This cap closes the after end of a battery tube at 300 m depth (3.0 MPa) in salt water, and every wire of the battery passes through it. Datum: the tube's axis and end face.

- Tube: 76.2 mm outside, seal bore 62.4 mm, 24 mm deep, of which the first 5 mm are a lead-in that opens to 63.8 mm at the mouth. Four M3 threads on a 70 mm circle.
- Two 57 x 3 mm O-rings.
- Five M10 fittings: two glands for battery leads, a main switch, a data gland and a tether socket. Each is 14 mm across flats and seals on the outer face.
- Inside, a potted switch unit 59 mm across seats 20 mm from the tube's end. Its two M3 screws are 50.7 mm apart and enter 6 mm deep. Leads need room between it and the fittings.
- A 16 mm zinc anode on an M4 screw that enters 7 mm deep.
- It must be possible to lever the cap off.
- 120 a year.

Five fittings on a 76 mm face decide the layout. On a circle of 16 mm radius they stand 18.8 mm apart, and a 14 mm hexagon is 16.2 mm over its corners, so each can be turned in. The anode fits outside that ring, 29 mm from the axis, between two of the cap's screws.

The cap is turned from 3 inch 6061 bar, then drilled and tapped on the mill. It is black anodised with the anode's seat masked, because the zinc protects the cap only through bare metal. The floor is 12 mm thick over a 44 mm hollow. A plain disc would see 1.24 x 3.0 x (22 / 12)² = 13 MPa. The ports take half the metal on their circle, so I reckon with 25.

The hollow gives the leads 20 mm to bend in. The spigot's wall takes the switch unit's M3 threads in its end and two O-ring grooves outside, with 1.85 mm between thread and groove. Two steps under the rim take a lever.

The part in OpenSCAD (millimetres):

```openscad
// Power cap.

$fn = 192;
eps = 0.01;

PITCH = [[3, 0.5], [4, 0.7]];
CLEAR = 3.4;
POWER_OD = 76.2;
POWER_SEAT = 62.4;
POWER_CIRCLE = 70;
POWER_SCREWS = 4;
FLANGE_T = 12;
SPIGOT_L = 20;
SPIGOT_PLAY = 0.12;
POWER_HOLLOW = 44;
// two steps under the rim take a lever
PRY_W = 3;
PRY_DEPTH = 2;
GROOVE_W = 4;
GROOVE_DEPTH = 2.5;
GROOVES = [7, 13];
PORT_D = 10;
POWER_PORTS = 16;
POWER_ANODE = [29, 162];
BUTTON_THREAD = 8;
SWITCH_UNIT_CIRCLE = 50.7;
SPIGOT_THREAD = 8;

function polar(radius, degrees) = [radius * cos(degrees), radius * sin(degrees)];

module bore(d, depth) {
    translate([0, 0, -depth])
        cylinder(d = d, h = depth + eps);
}

// A blind thread, with its core drilled three pitches deeper.
module tapped(d, depth) {
    pitch = lookup(d, PITCH);
    bore(d, depth);
    bore(d - pitch, depth + 3 * pitch);
}

// (radius, z) from the hollow and the spigot's end to the outer face;
// the flange meets the tube at z = 0.
module cap_body() {
    spigot = (POWER_SEAT - SPIGOT_PLAY) / 2;
    rotate_extrude()
        polygon([
            [0, 0],
            [POWER_HOLLOW / 2, 0],
            [POWER_HOLLOW / 2, -SPIGOT_L],
            [spigot - 0.5, -SPIGOT_L],
            [spigot, 1.5 - SPIGOT_L],
            [spigot, 0],
            [POWER_OD / 2, 0],
            [POWER_OD / 2, FLANGE_T - 0.3],
            [POWER_OD / 2 - 0.3, FLANGE_T],
            [0, FLANGE_T]
        ]);
}

// The spigot's two O-ring grooves.
module ring_grooves() {
    for (z = GROOVES)
        rotate_extrude()
            translate([POWER_SEAT / 2 - GROOVE_DEPTH, -z - GROOVE_W / 2])
                square([GROOVE_DEPTH, GROOVE_W]);
}

difference() {
    cap_body();
    ring_grooves();

    // flange screws
    for (k = [0 : POWER_SCREWS - 1])
        translate(concat(polar(POWER_CIRCLE / 2, 180 / POWER_SCREWS + 360 / POWER_SCREWS * k), FLANGE_T))
            bore(CLEAR, FLANGE_T + eps);

    // ports: plus, minus, switch, data, tether
    for (k = [0 : 4])
        translate(concat(polar(POWER_PORTS, 54 + 72 * k), FLANGE_T))
            bore(PORT_D, FLANGE_T + eps);

    // pry steps
    for (side = [-1, 1])
        translate([side * POWER_OD / 2 - PRY_W, -POWER_OD / 2, -eps])
            cube([2 * PRY_W, POWER_OD, PRY_DEPTH + eps]);

    // switch unit threads in the spigot's end
    for (side = [-1, 1])
        translate([side * SWITCH_UNIT_CIRCLE / 2, 0, -SPIGOT_L])
            rotate([180, 0, 0])
                tapped(3, SPIGOT_THREAD);

    // anode thread in the outer face
    translate(concat(polar(POWER_ANODE[0], POWER_ANODE[1]), FLANGE_T))
        tapped(4, BUTTON_THREAD);
}
```
